This part is the housing of a miniature three-jaw air gripper; heights are from its base. Three jaws slide radially at 120°, each with a neck 4.98 mm wide and a foot 7.8 × 3.93 mm, sole at 25, pressing with up to 80 N at one end. A 16 mm piston works at 6 bar between 6.1 and 18.5. Its 5.96 mm stem, sealed by a 6 × 1 O-ring, lifts a wedge whose 4.8 mm arms sweep 22.9 to 30.6 within an 8 mm radius. A 16.94 mm plug on a 17 × 1 circlip closes the base above a 17 H9 recess, 1.5 deep. It also takes M3 mounting screws on a 25 mm circle from either face, a 2 mm dowel, two M3 fittings with 8 mm hexagons, two 4 mm round switches and an 18 × 1 mm cap, held by three M2 screws on a 13 mm circle midway between the jaws. Limits are 34 mm diameter, 35 mm height and 42 g; 2,000 are needed a year.

The 42 g limit rules out steel, which would come to about 105 g. I turn the barrel from 6061-T6 bar in two chuckings, mill the slots and pockets, and hard anodise it all, so that the jaws can run on the body itself.

The neck slots are 5.05 mm wide and the foot slots 8 × 4 mm, 0.07 mm over the jaw where it is guided. A 0.5 mm relief in each floor leaves two ledges. A 4 mm wall at 18.5 guides the stem and holds its O-ring.

At 30 mm diameter, M3 heads on the 25 mm circle overhang the rim by 0.25 mm, so their pockets open to the side. The switch grooves, 4.2 mm round with 3 mm mouths, lie 28° either side of one pocket. That leaves about 0.75 mm of wall to the pocket and 0.4 mm to the jaw slot. The rim between each pocket and the cap's recess is also 0.4 mm, less at its broken edges. None of these thin walls carries air pressure.

The part in FreeCAD (millimetres):

```python
"""Body."""

import math

import FreeCAD as App
import Part
from FreeCAD import Vector

JAWS = 3
JAW_ANGLES = [90 + 360 / JAWS * k for k in range(JAWS)]
BOLT_ANGLES = [a - 180 / JAWS for a in JAW_ANGLES]  # bolt pockets and cap screws lie midway between the jaws
PISTON_STROKE = 3.7  # moves each jaw 2 mm
GUIDE_PLAY = 0.07  # ground jaw in its slot; hard anodising and nickel leave 0.035
EDGE = 0.2  # broken edges and small lead-ins
LEAD = 0.3  # lead-ins
SEAL_LEAD = 1.1  # length of the 15 to 18 degree cones that squeeze an O-ring to size
M2, M3 = (2, 0.4, 1.6), (3, 0.5, 2.5)
DRILL_POINT = 140
BODY_D, BODY_H = 30, 32
FACE_CHAMFER = 1
BASE_CHAMFER = 0.5
BOLT_CIRCLE, BOLT_HOLE = 25, 3.4  # for ISO 4762 M3 from the jaw side
POCKET_W, POCKET_DEPTH, POCKET_BACK = 6.5, 6, 9.6  # POCKET_BACK: from the axis
POCKET_BLEND, HEAD_SEAT_D = 0.5, 5.7  # the seat for the screw's head is cut flat through the blend
BASE_THREAD_DEPTH, BASE_DRILLED = 6, 7.5  # M3 on the bolt circle under each jaw, for mounting from the base
PIN_D, PIN_DEPTH, PIN_DRILLED, PIN_ANGLE = 2, 2.5, 3.2, 180  # 2 H9 for an ISO 2338 dowel, on the bolt circle
SWITCH_D, SWITCH_MOUTH, SWITCH_R = 4.2, 3, 12.3  # grooves for 4 mm round magnetic switches
SWITCH_SPREAD = 28  # either side of the first bolt pocket
SWITCH_ANGLES = [BOLT_ANGLES[0] - SWITCH_SPREAD, BOLT_ANGLES[0] + SWITCH_SPREAD]
NECK_W = 4.98  # the jaw's neck: 5 h9 when plated, it also locates the finger
NECK_SLOT_W, LIP_T, LIP_EDGE = NECK_W + GUIDE_PLAY, 3, 0.3
FOOT_SLOT_W, FOOT_SLOT_H = 8, 4
FLOOR_RELIEF = 0.5
GUIDE_Z = BODY_H - LIP_T - FOOT_SLOT_H  # the ledges that the jaws run on
BORE = 16  # H7
SPIGOT_D, SPIGOT_DEPTH, SPIGOT_LEAD = 17, 1.5, 0.6  # H9 locating recess of the mounting face
CLIP_GROOVE_D, CLIP_GROOVE_W = 17.8, 1.1  # DIN 472 17 x 1
PLUG_PLAY = 0.1
PORT_RELIEF_D = 16.7  # the lower port opens here, where the piston's O-ring (16.6 at most) passes untouched
STEM_HOLE = 6  # H7
WALL_T = 4  # dividing wall
STEM_GROOVE_D, STEM_GROOVE_W = 7.6, 1.4  # for O-ring 6 x 1
HUB_POCKET_D = 8
ARM_POCKET_R, ARM_POCKET_CORNER = 10, 2.2  # each neck slot runs on down for the wedge's arm, and leaves lips and ledges whole
PORT_ANGLE = 120  # between jaw 1 and the next bolt hole
PORT_SEAT_D, PORT_SEAT_DEPTH = 9.5, 0.5  # clears the corners of a fitting's 8 mm hexagon
PORT_THREAD_DEPTH, PORT_DRILLED = 4, 5  # from the seat
AIR_HOLE = 1
PORT_INSET = 0.7  # from each end of the cylinder
CAP_D = 18
CAP_GAP = 0.2
CAP_T = 1
RECESS_EDGE = 0.15  # broken edge round the cap
CAP_SCREW_CIRCLE = 13
CAP_HOLE = 2.6
CAP_THREAD_DEPTH, CAP_DRILLED = 4, 5
CAP_Z = BODY_H - CAP_T
PLUG_H = 3.6
PISTON_H = 8.7
CLIP_T = 1
PLUG_Z = SPIGOT_DEPTH + CLIP_T
PISTON_Z = PLUG_Z + PLUG_H
SHOULDER_Z = PISTON_Z - LEAD + PLUG_PLAY  # the 45 degree shoulder that stops the plug by its chamfer
WALL_Z = PISTON_Z + PISTON_H + PISTON_STROKE
FLOOR_Z = WALL_Z + WALL_T
STEM_SEAL_Z = WALL_Z + WALL_T / 2
PORT_ZS = [PISTON_Z + PORT_INSET, WALL_Z - PORT_INSET]  # opens, closes
PORT_RELIEF_Z = PORT_ZS[0] + AIR_HOLE / 2 + LEAD
PORT_SEAT_R = BODY_D / 2 - PORT_SEAT_DEPTH
ORIGIN, X, Z = Vector(0, 0, 0), Vector(1, 0, 0), Vector(0, 0, 1)


def turned(points):
    """The solid of revolution about Z of a closed profile of (radius, z) points."""
    points = [Vector(x, 0, z) for x, z in points]
    return Part.Face(Part.makePolygon(points + points[:1])).revolve(ORIGIN, Z, 360)


def polar(shape, radius, angles):
    """Copies of a shape, moved out along X by the radius and turned about Z to each angle."""
    return [shape.translated(Vector(radius, 0, 0)).rotated(ORIGIN, Z, a) for a in angles]


def slot(length, width, z):
    """The outline of a round-ended slot along X, centred on the Z axis."""
    c, e = (length - width) / 2, width / 2
    return Part.Wire([
        Part.Arc(Vector(c, -e, z), Vector(c + e, 0, z), Vector(c, e, z)).toShape(),
        Part.LineSegment(Vector(c, e, z), Vector(-c, e, z)).toShape(),
        Part.Arc(Vector(-c, e, z), Vector(-c - e, 0, z), Vector(-c, -e, z)).toShape(),
        Part.LineSegment(Vector(-c, -e, z), Vector(c, -e, z)).toShape(),
    ])


def blind_hole(drill, drilled, wide, deep, mouth):
    """The room of a tapped or reamed hole below z = 0, with its chamfered mouth and the drill's point."""
    point = drill / 2 / math.tan(math.radians(DRILL_POINT / 2))
    return turned([(0, 0), (mouth / 2, 0), (wide / 2, (wide - mouth) / 2), (wide / 2, -deep), (drill / 2, -deep),
                   (drill / 2, -drilled), (0, -drilled - point)])


def bolt_pocket():
    """The room of a bolt pocket below z = 0, about the body's rim: a blended floor and a broken edge."""
    length = BODY_D - 2 * POCKET_BACK
    outline = slot(length, POCKET_W, -EDGE)
    pocket = Part.Face(outline).extrude(Vector(0, 0, EDGE - POCKET_DEPTH))
    pocket = pocket.makeFillet(POCKET_BLEND, [e for e in pocket.Edges if e.CenterOfMass.z < -POCKET_DEPTH + 0.01])
    flare = Part.makeLoft([outline, slot(length + 4 * EDGE, POCKET_W + 4 * EDGE, EDGE)], True, True)
    return pocket.fuse(flare)


r, spigot, bore, stem = BODY_D / 2, SPIGOT_D / 2, BORE / 2, STEM_HOLE / 2
neck, foot, lip, relief = NECK_SLOT_W / 2, FOOT_SLOT_W / 2, BODY_H - LIP_T, GUIDE_Z - FLOOR_RELIEF
clip_top, recess, port_relief = SPIGOT_DEPTH + CLIP_GROOVE_W, CAP_D / 2 + CAP_GAP, PORT_RELIEF_D / 2
clip_groove, stem_groove = CLIP_GROOVE_D / 2, STEM_GROOVE_D / 2
base_hole = blind_hole(M3[2], BASE_DRILLED, M3[0], BASE_THREAD_DEPTH, M3[0] + EDGE)
cap_hole = blind_hole(M2[2], CAP_DRILLED, M2[0], CAP_THREAD_DEPTH, CAP_HOLE)
pin_hole = blind_hole(PIN_D - EDGE, PIN_DRILLED, PIN_D, PIN_DEPTH, PIN_D + 2 * LEAD)
port = blind_hole(M3[2], PORT_DRILLED, M3[0], PORT_THREAD_DEPTH, M3[0] + EDGE)
pocket = bolt_pocket()

# turned barrel: locating recess, plug seat, port relief, cylinder, stem guide, wedge pocket and cap recess
body = turned([
    (spigot + LEAD, 0), (r - BASE_CHAMFER, 0), (r, BASE_CHAMFER), (r, BODY_H - FACE_CHAMFER), (r - FACE_CHAMFER, BODY_H),
    (recess + RECESS_EDGE, BODY_H), (recess, BODY_H - RECESS_EDGE), (recess, CAP_Z), (HUB_POCKET_D / 2, CAP_Z), (HUB_POCKET_D / 2, FLOOR_Z),
    (stem + LEAD, FLOOR_Z), (stem, FLOOR_Z - LEAD),
    (stem, STEM_SEAL_Z + STEM_GROOVE_W / 2), (stem_groove, STEM_SEAL_Z + STEM_GROOVE_W / 2),
    (stem_groove, STEM_SEAL_Z - STEM_GROOVE_W / 2), (stem, STEM_SEAL_Z - STEM_GROOVE_W / 2),
    (stem, WALL_Z + EDGE), (stem + EDGE, WALL_Z), (bore, WALL_Z),
    (bore, PORT_RELIEF_Z + SEAL_LEAD), (port_relief, PORT_RELIEF_Z), (port_relief, SHOULDER_Z + spigot - port_relief), (spigot, SHOULDER_Z),
    (spigot, clip_top + SEAL_LEAD), (spigot + LEAD, clip_top),
    (clip_groove, clip_top), (clip_groove, SPIGOT_DEPTH), (spigot, SPIGOT_DEPTH), (spigot, SPIGOT_LEAD),
])

# T-slots; the neck runs on below the ledges as a relief
half = [(neck, relief), (neck, GUIDE_Z), (foot, GUIDE_Z), (foot, lip), (neck + LIP_EDGE, lip), (neck, lip + LIP_EDGE), (neck, BODY_H)]
points = [Vector(0, y, z) for y, z in half] + [Vector(0, -y, z) for y, z in reversed(half)]
t_slot = Part.Face(Part.makePolygon(points + points[:1])).extrude(Vector(r + 1, 0, 0))
t_slots = polar(t_slot, 0, JAW_ANGLES)
body = body.cut(t_slots[0].multiFuse(t_slots[1:]).removeSplitter())

# room for the wedge's arms
arm = Part.makeBox(ARM_POCKET_R, NECK_SLOT_W, relief - FLOOR_Z, Vector(0, -neck, FLOOR_Z))
arm = arm.makeFillet(ARM_POCKET_CORNER, [e for e in arm.Edges if e.BoundBox.ZLength > 1])
body = body.cut(polar(arm, 0, JAW_ANGLES))

# bolt pockets
body = body.cut(polar(pocket.translated(Vector(0, 0, BODY_H)), r, BOLT_ANGLES))

# bolt holes, with a flat seat for the head and both edges broken
seat_z = BODY_H - POCKET_DEPTH
for tool in (
    Part.makeCylinder(HEAD_SEAT_D / 2, POCKET_DEPTH, Vector(0, 0, seat_z)),
    Part.makeCone(BOLT_HOLE / 2, BOLT_HOLE / 2 + EDGE, EDGE, Vector(0, 0, seat_z - EDGE)),
    Part.makeCylinder(BOLT_HOLE / 2, BODY_H),
    Part.makeCone(BOLT_HOLE / 2 + EDGE, BOLT_HOLE / 2, EDGE),
):
    body = body.cut(polar(tool, BOLT_CIRCLE / 2, BOLT_ANGLES))

# switch grooves, chamfered at the jaw face
for tool in (
    Part.makeCylinder(SWITCH_D / 2, BODY_H),
    Part.makeBox(SWITCH_D, SWITCH_MOUTH, BODY_H, Vector(0, -SWITCH_MOUTH / 2, 0)),
    Part.makeCone(SWITCH_D / 2, SWITCH_D / 2 + LEAD, LEAD, Vector(0, 0, BODY_H - LEAD)),
):
    body = body.cut(polar(tool, SWITCH_R, SWITCH_ANGLES))

# threads for the cap; threads and dowel hole in the base
body = body.cut(polar(cap_hole.translated(Vector(0, 0, CAP_Z)), CAP_SCREW_CIRCLE / 2, BOLT_ANGLES))
body = body.cut(polar(base_hole.rotated(ORIGIN, X, 180), BOLT_CIRCLE / 2, JAW_ANGLES))
body = body.cut(polar(pin_hole.rotated(ORIGIN, X, 180), BOLT_CIRCLE / 2, [PIN_ANGLE]))

# air ports: seat, thread and drilling
air_length = PORT_SEAT_R - bore + 1
for z in PORT_ZS:
    for tool in (
        Part.makeCylinder(PORT_SEAT_D / 2, 2 * PORT_SEAT_DEPTH, ORIGIN, X),
        port.rotated(ORIGIN, Vector(0, 1, 0), 90),
        Part.makeCylinder(AIR_HOLE / 2, air_length, Vector(-air_length, 0, 0), X),
    ):
        body = body.cut(polar(tool.translated(Vector(0, 0, z)), PORT_SEAT_R, [PORT_ANGLE]))

result = body.removeSplitter()
Part.show(result)
```
